- Carries one nose pad behind a spectacle front. An optician bends it with pliers to fit the nose, and it must keep that shape.
- Datum: centre of the top face of the pad's holder. That face is 3.4 mm long and 2 mm wide; its length is turned 21° from the line of this part.
- The back of the front is a flat face 6.3 mm ahead of the datum, 8° off square to the line of this part. There is bare metal for a solder joint from 1 to 4 mm above the datum.
- Both ends are soldered.
- Load: half the weight of the spectacles, 0.2 N.
- Sweat, close to skin.
- 6,000 a year for both sides.

The weight is tiny, so the optician's pliers decide the shape. A straight strut across the 6.3 mm gap would give them almost nothing to bend. I make a gooseneck of 1 mm stainless wire: it leaves the holder, turns up, loops over and comes down on the front. That puts about 9 mm of free wire between the joints.

The wire is soft enough for pliers, yet 0.2 × 6.3 / 0.098 gives only 13 MPa in use, so it stays where it is set.

Both ends are straight for the solder. One lies 2.6 mm along the holder's top, and the other 3 mm down the back of the front. The bends have centreline radii of about 1.5 mm, so the inside radius is one wire thickness and the bender can form them without crushing the wire. All bends lie in one plane, so the same piece fits left and right. Paint follows soldering.

CAD program (CadQuery, mm):

```python
"""Pad arm. A gooseneck: one end lies along the top of the pad's holder, the other on the back of the front.

The origin is the centre of the wire's end on the holder, 1.3 mm behind the datum along the wire and 0.5 mm above it.
-Y runs toward the front and Z is up.
"""

from math import cos, radians
import cadquery as cq

FRONT_T = 1.2
PAD_Y = 7.5
ARM_D, ARM_R, ARM_LAP, ARM_RISE, ARM_FOOT, ARM_SPLAY = 1, 1.5, 2.6, 2, 3, 8
ARM_LOOP_R = ((PAD_Y - FRONT_T - ARM_D / 2) / cos(radians(ARM_SPLAY)) - ARM_LAP / 2 - ARM_R) / 2

path = (
    cq.Workplane("YZ")
    .hLine(-ARM_LAP)
    .tangentArcPoint((-ARM_R, ARM_R))
    .vLine(ARM_RISE)
    .tangentArcPoint((-2 * ARM_LOOP_R, 0))
    .vLine(-ARM_FOOT)
    .wire()
)

arm = cq.Workplane("XZ").circle(ARM_D / 2).sweep(path)

result = arm
```
